Background: the bracket joins a robot's upper arm tube to its elbow servo. From the elbow axis, z points up the arm and y along the axis toward the servo's output.

- Tube: 20 outside, 2 wall, on the z axis, ending at z = 52. It may be covered up to z = 76. The forearm's twist round it is set once within ±15°, by screws in two tube slots, 4.2 wide, at z = 70 and 60 on the −y side, and must then hold 17 N m.
- Servo: case 25 wide, back face at y = −17, z from −10 to 35, with M2.5 threads at x ±9, z 16 and 31.
- Forearm clevis: its cheek's inner face is at y = −23. It turns on an M4 shoulder screw at the axis. A screw head of 7, 17.5 from the axis toward the hand, must be stopped just past the straight arm; the elbow bends by 90°, toward +x.
- Load: 75 N on the hand, 224 from the axis, any direction.
- Black. 80 a year.

Between servo and clevis there are 6 mm, so the leg that carries the servo can be only 5 thick, with 1 mm of air. A sideways push on a straight arm is worst at the upper screws, z = 31, where the sunk holes leave about 70 mm³: 75 × 255 / 70 = 270 MPa. That decides for 7075-T6, milled from bar; 6061 could yield.

Above the servo the leg jogs in to a slit clamp, 24 long, with a 20.1 bore and a wall of 6 mm at its back and 3 at its sides. Two M4 screws at 3 N m should hold about 28 N m, to be tested. The slit is 1.5 wide and sawn last, so the bore is cut in a solid block. Two M4 threads in its back take the screws for the tube's slots.

A notch at a radius of 17.5 starts at −3° and opens to the leg's side. The screw's head meets its end about 4.5° past straight. The M2.5 heads are sunk 2.7 into the leg, so the clevis passes them. The finish is black anodising.

CAD program (build123d, mm):

```python
"""Elbow bracket."""

from build123d import *

X = Vector(1, 0, 0)
Y = Vector(0, 1, 0)
SIDES = (1, -1)  # both ways from the middle
CLEAR = {2.5: 2.9, 3: 3.4, 4: 4.5, 5: 5.5, 6: 6.6, 8: 9.0}
LEAD_IN = 0.4
SERVO_HOLES = [(x, s * 9) for x in (16, 31) for s in SIDES]
TUBE_D = 20
CLAMP_BORE, CLAMP_WALL, CLAMP_EAR, CLAMP_SCREW, CLAMP_STEP, CLAMP_SLIT = TUBE_D + 0.1, 6, 19.5, 14.5, (6, -8), 1.5
HINGE_STOP = 17.5
STOP_SLOT = 8
LEG_END = 20
ELBOW_NOTCH = (-3, 100)
LEG_IN, LEG_OUT, LEG_HALF = -17, -22, 13
CLAMP_Z = (52, 76)


def spot(at, way, x_dir=None):
    """A place whose z points along way."""
    return Plane(at, x_dir=x_dir, z_dir=way).location


def rod(at, way, d, length):
    return Solid.make_cylinder(d / 2, length, Plane(at, z_dir=way))


def block(x0, x1, y0, y1, z0, z1):
    return Solid.make_box(abs(x1 - x0), abs(y1 - y0), abs(z1 - z0), Plane((min(x0, x1), min(y0, y1), min(z0, z1))))


def turned(*points):
    """A solid of revolution about z from its half section, in (diameter, z)."""
    with BuildPart() as part:
        with BuildSketch(Plane.XZ):
            with BuildLine():
                Polyline([(d / 2, z) for d, z in points], close=True)
            make_face()
        revolve(axis=Axis.Z)
    return part.solid()


def counterbored(d, head, seat_z, start=-1):
    """A screw's hole up through a boss: d as far as the head's seat, and wide enough for the head from there out."""
    return turned((0, start), (d, start), (d, seat_z), (head, seat_z), (head, 100), (0, 100))


def seat(d, depth, through=0):
    """A bore down from z = 0 with a lead-in, and a smaller one on through."""
    return turned((0, 0), (d + 2 * LEAD_IN, 0), (d, -LEAD_IN), (d, -depth), *([(through, -depth), (through, -80), (0, -80)] if through else [(0, -depth)]))


def cut(*tools):
    """Takes the tools off the piece that is being built."""
    add(list(tools), mode=Mode.SUBTRACT, clean=False)


def clamp_heights(length):
    return [-length / 4, -3 * length / 4]


def clamp_cuts(length, pins):
    """A slit clamp on the arm tube, with its mouth on z = 0 and its ear toward +y: bore, slit, steps, and the threads of two clamp screws and the stop screws."""
    near, far = CLAMP_STEP
    y = CLAMP_SCREW - 4
    return [seat(CLAMP_BORE, length + 0.5), block(-CLAMP_SLIT / 2, CLAMP_SLIT / 2, 0, 30, 0, -length), block(near, 30, y, 30, 0, -length), block(far, -30, y, 30, 0, -length),
            *(rod((0, CLAMP_SCREW, z), way, d, 20) for z in clamp_heights(length) for way, d in ((X, CLEAR[4]), (-X, 4))),
            *(rod((0, 0, -pin), -Y, 4, TUBE_D / 2 + CLAMP_WALL) for pin in pins)]


SWIVEL_PINS = (6, 16)  # below the mouth of the elbow's clamp


def bracket_side():
    """The elbow bracket seen along x, in (y, z): the servo's leg, a jog, and the clamp."""
    back, foot = -TUBE_D / 2 - CLAMP_WALL, -LEG_END
    with BuildSketch() as side:
        Polygon((LEG_OUT, foot), (LEG_IN, foot), (LEG_IN, 38), (-9, 44), (-9, CLAMP_Z[0]), (CLAMP_EAR, CLAMP_Z[0]), (CLAMP_EAR, CLAMP_Z[1]), (back, CLAMP_Z[1]),
                (back, 48), (LEG_OUT, 40), align=None)
        fillet([side.vertices().sort_by_distance(p)[0] for p in ((LEG_IN, 38, 0), (-9, CLAMP_Z[0], 0), (back, 48, 0))], 5.5)
    return side.sketch


ELBOW_CLAMP = Pos(0, 0, CLAMP_Z[1])
SERVO_BACK = [(-y, LEG_OUT, x) for x, y in SERVO_HOLES]
SERVO_SEAT, SERVO_SEAT_D = 2.7, 5


def servo_leg_holes():
    return [spot(Vector(p) + Y * SERVO_SEAT, -Y) * counterbored(CLEAR[2.5], SERVO_SEAT_D, 0, SERVO_SEAT + LEG_OUT - LEG_IN) for p in SERVO_BACK]


def stop_notch(start, end):
    """The notch in a servo's leg in which the clevis's stop screw runs; its angles count from straight down, toward +x."""
    with BuildPart() as notch:
        with BuildSketch(Plane.XZ.offset(-LEG_OUT)):
            with BuildLine():
                path = CenterArc((0, 0), HINGE_STOP, start - 90, end - start)
            SlotArc(path, STOP_SLOT)
        extrude(amount=LEG_OUT - LEG_IN)
    return notch.part


# Clamped on the arm tube; its leg carries the elbow's servo and idler screw, and has a notch that stops the straight arm
with BuildPart() as bracket:
    extrude(Plane.YZ.offset(-LEG_HALF) * bracket_side(), amount=2 * LEG_HALF, dir=X)
    with Locations(ELBOW_CLAMP):
        cut(*clamp_cuts(CLAMP_Z[1] - CLAMP_Z[0], SWIVEL_PINS))
    cut(*servo_leg_holes(), rod((0, LEG_OUT, 0), Y, 4, LEG_IN - LEG_OUT))
    cut(stop_notch(*ELBOW_NOTCH))
    cut(block(-30, 30, LEG_OUT, LEG_IN, 0, -30) - rod((0, LEG_OUT, 0), Y, 2 * LEG_END, LEG_IN - LEG_OUT))

result = bracket.part
```
